Needed: a cover for the front of an insulated door plug in an incubator.

The plug's front is a flat steel frame, 452 x 364 mm outside, with an opening of 360 x 272 mm in its middle. Soft mineral wool lies behind. Eight collars with plain 2.7 mm holes for 3.5 mm tapping screws sit in the frame, 200 mm left and right of the centre, at heights of 124 and 156 mm above and below it.

The cover keeps the wool in and moisture out. It faces the inner glass door at up to 80 °C and is wiped with water or 70% ethanol. Nothing loads it but a hand. There are 19 mm from the plug's front to the glass. Plan on 3,000 a year.

With no load beyond a wiping hand, a flat sheet is enough, and it needs no bends. It is 1 mm stainless 304, which stands the warm moisture and the ethanol, and is cut to outline with its holes in one step.

The outline is 422 x 334 mm. That laps the opening by 31 mm on every side, so the wool is well covered, and stays 15 mm inside the frame's edge, clear of its bends. The screws at 200 mm pass 11 mm inside the plate's edge. Their holes are 4 mm for 3.5 mm screws, which allows for small errors between two cut sheets.

Laid dry on the frame, the plate doesn't keep moisture out: with 400 mm between screws along the top and bottom, water or ethanol can creep under it into the wool. So before it is screwed on, the frame gets an unbroken bead of neutral-cure silicone 10 mm outside the opening, which passes inside all eight screws. The collars' holes lie outside that bead and lead into the wool too, so each gets a dab of the same silicone before its screw is driven. Cured, the silicone stands the 80 °C and the wiping. To take the plate off again, the bead has to be cut.

Corners have a 3 mm radius, so they don't catch a cloth or a glove. Plate and screw heads together stand about 4 mm proud, which leaves 15 mm to the glass.

The part in CadQuery (millimetres):

```python
"""Door plate, placed as in the incubator: z runs up from the bench, y inward from the outer door's face.

The centre of the plug's front is at x = 0, y = 58, z = 284; the plate's back lies on that front.
The silicone between them, a bead 10 mm outside the opening and a dab in each collar, isn't drawn.
"""

import cadquery as cq

SKIN = 1
MID = 284
CLEAR = 4
PLUG_W = 452
PLUG_H = 364
PLUG_Y = 58
BOTH = (-1, 1)

PLATE_SCREWS = [(s * 200, k * z) for s in BOTH for k in BOTH for z in (124, 156)]

plate = (
    cq.Workplane("XZ", origin=(0, PLUG_Y, MID))
    .rect(PLUG_W - 30, PLUG_H - 30)
    .extrude(-SKIN)
    .edges("|Y")
    .fillet(3)
    .pushPoints(PLATE_SCREWS)
    .hole(CLEAR)
)

result = plate
```
